When a robot's shoulder overruns its range, something on the lower arm has to stop it against a cast lug on the turret. The arm offers a socket 48 mm across and 85 mm deep, 198 mm from the joint's axis, with an M12 thread through an 11 mm floor. Measured outward from the socket's mouth, the lug's side begins at 30 mm and continues past 70 mm. The turret's round barrel, 172 to 174 mm in radius about the same axis, begins 87 mm out. A polyurethane tube, 48 mm bore, 66 mm outside and 50 mm long, lies against the mouth and cushions slow contact. Peak drive torque and weight together press with 97 kN, which must do no harm; a full-speed crash brings about 4.1 kJ, after which the piece may be scrap. It must be replaceable from outside. Yearly need: 300.

Two duties pull apart here: stay elastic at 97 kN, yet bend in a crash without breaking. Quenched and tempered 42CrMo4, yielding at about 650 MPa, suits both, and the piece is turned from bar.

A 60 mm head, 20 mm long, retains the sleeve. The sleeve stands 3 mm proud of it; once squeezed that far, the lug meets steel. The force then acts 60 mm from the socket's mouth. On the 48 mm shank that gives 97,000 × 60 / 10,800 = 540 MPa. A 45 mm shank would already reach 650.

The shank fills the socket at full diameter for its whole 85 mm. One M12 x 130 screw draws it home, with its head sunk in a 20 mm counterbore, so it is reached from the front, though a badly bent pin may hold it fast. The pin must also come out with the arm in place. A fully round head would reach in to 168 mm from the joint's axis, so after 17 of the 85 mm it must travel it would meet the turret's barrel, which stands 4 to 6 mm in its way; even a round shank, reaching in to 174 mm, would rub. One side is therefore milled flat from the socket's mouth to the tip, 21 mm from the pin's centre. Fitted with this flat toward the joint's axis, the pin reaches in to 177 mm and passes the barrel with 3 mm to spare, while the sleeve stays at the mouth and the shank slides out through it. The lugs push along the flat, not on it, so it costs the shank less than 1% of its strength. The crash energy is an estimate to be tested.

The model, in build123d:

```python
"""Buffer pin."""

import math
from functools import cache
from typing import NamedTuple
from build123d import *

OVERRUN = 2  # degrees from a software limit to its buffer
HUB_Y = -160  # the socket's mouth, along the joint's axis
FRONT = (1, 0, 0)
FAR = (0, 1, 0)
CUT = Mode.SUBTRACT


def polar(radius, angle):
    return radius * math.cos(math.radians(angle)), radius * math.sin(math.radians(angle))


def facing(origin, out):
    """The plane through origin that faces out; its x runs along X, or along Y if it faces front or rear."""
    return Plane(origin, x_dir=FAR if out[0] else FRONT, z_dir=out)


def spun(profile, plane=Plane.XY):
    """The solid that a profile of (radius, z) gives about the plane's normal."""
    return Solid.revolve(Face(Wire.make_polygon([(r, 0, z) for r, z in profile])), 360, Axis.Z).moved(plane.location)


CLEAR = {3: 3.4, 4: 4.5, 5: 5.5, 6: 6.6, 8: 9, 10: 11, 12: 13.5, 16: 17.5}
HEAD = {3: 5.5, 4: 7, 5: 8.5, 6: 10, 8: 13, 10: 16, 12: 18, 16: 24}


def tools(features):
    return [tool for feature in features for tool in feature.tools()]


class Pad(NamedTuple):
    """A milled flat with round corners, centred on `at` and cleared `high` above it."""

    at: tuple
    out: tuple
    wide: float
    long: float
    high: float
    corner: float = 10

    def tools(self):
        outline = Wire.make_rect(self.wide, self.long)
        outline = outline.fillet_2d(self.corner, outline.vertices())
        return [Solid.extrude(Face(outline), (0, 0, self.high)).moved(facing(self.at, self.out).location)]


class Round(NamedTuple):
    """A turned piece from z = start on: (diameter, where it ends) for each step outside and in the bore, and (diameter, from, to) for each groove."""

    start: float
    outside: list
    bore: list = ()
    edge: float = 0.5
    grooves: list = ()
    recesses: list = ()  # grooves in the bore

    def groove_tools(self):
        return [spun([(d / 2, z0), (edge, z0), (edge, z1), (d / 2, z1)]) for rows, edge in ((self.grooves, 300), (self.recesses, 1)) for d, z0, z1 in rows]

    def profile(self):
        """(radius, z) round the half section, with every outside corner chamfered."""

        def stairs(steps):
            ends = [self.start, *(z for _, z in steps)]
            return [(d / 2, z) for k, (d, _) in enumerate(steps) for z in ends[k : k + 2]]

        sharp = stairs(self.outside) + stairs(self.bore or [(0, self.outside[-1][1])])[::-1]
        broken = []
        for before, corner, after in zip(sharp[-1:] + sharp, sharp, sharp[1:] + sharp[:1]):
            a, b = Vector(before) - Vector(corner), Vector(after) - Vector(corner)
            size = min(self.edge, a.length / 2.5, b.length / 2.5)
            if corner[0] and a.cross(b).Z < 0 and size > 0.15:
                broken += [(round(p.X, 3), round(p.Y, 3)) for p in (Vector(corner) + way.normalized() * size for way in (a, b))]
            else:
                broken.append(corner)
        return broken


def half_section(profile):
    with BuildSketch(Plane.XZ) as sketch:
        Polygon(*profile, align=None)
    return sketch.sketch


class Buffer(NamedTuple):
    """A stop pin that stands deep in a boss of the lower arm, at `reach` and `angle` from its joint. Its sleeve cushions a run at teaching speed, and then its head meets a lug.
    Lengths run from the boss's face, which lies at y = `mouth`; the lug ends `gap` short of that face."""

    reach: float
    angle: float
    mouth: float
    boss: float
    sunk: float
    core: float
    sleeve: tuple  # diameter, length
    head: tuple
    gap: float
    screw: tuple

    @property
    def half(self):
        """From the pin to its lug at the software limit, in degrees."""
        return math.degrees(math.asin(self.sleeve[0] / 2 / self.reach)) + OVERRUN

    def face(self, z):
        x, up = polar(self.reach, self.angle)
        return facing((x, self.mouth, z + up), FAR)


J2_BUFFER = Buffer(198, 102, HUB_Y, 100, 85, 48, (66, 50), (60, 20), 30, (12, 130))
BUFFER_FLOOR = 11
BARREL_R, BARREL_GAP = 174, 3  # the turret's barrel at its widest, and the room with which the pin passes it on its way out


def turned(shape, features=()):
    with BuildPart() as piece:
        revolve(half_section(shape.profile()))
        if cutters := tools(features) + shape.groove_tools():
            add(cutters, mode=CUT)
    return piece.part


def buffer_pin(buffer):
    (thread, length), neck, tip = buffer.screw, buffer.sleeve[1], buffer.sleeve[1] + buffer.head[1]
    return Round(-buffer.sunk, [(buffer.core - 0.04, neck), (buffer.head[0], tip)], [(CLEAR[thread], length - BUFFER_FLOOR + 1 - buffer.sunk), (HEAD[thread] + 2, tip)], 1)


def barrel_flat(buffer):
    """From the socket's mouth to the tip, on the +x side, which is fitted toward the joint's axis."""
    long = buffer.sleeve[1] + buffer.head[1] + 10
    return Pad((buffer.reach - BARREL_R - BARREL_GAP, 0, long / 2), FRONT, buffer.head[0] + 4, long, buffer.head[0] / 2)


@cache
def make_buffer_pin():
    return turned(buffer_pin(J2_BUFFER), [barrel_flat(J2_BUFFER)])


result = make_buffer_pin()
```
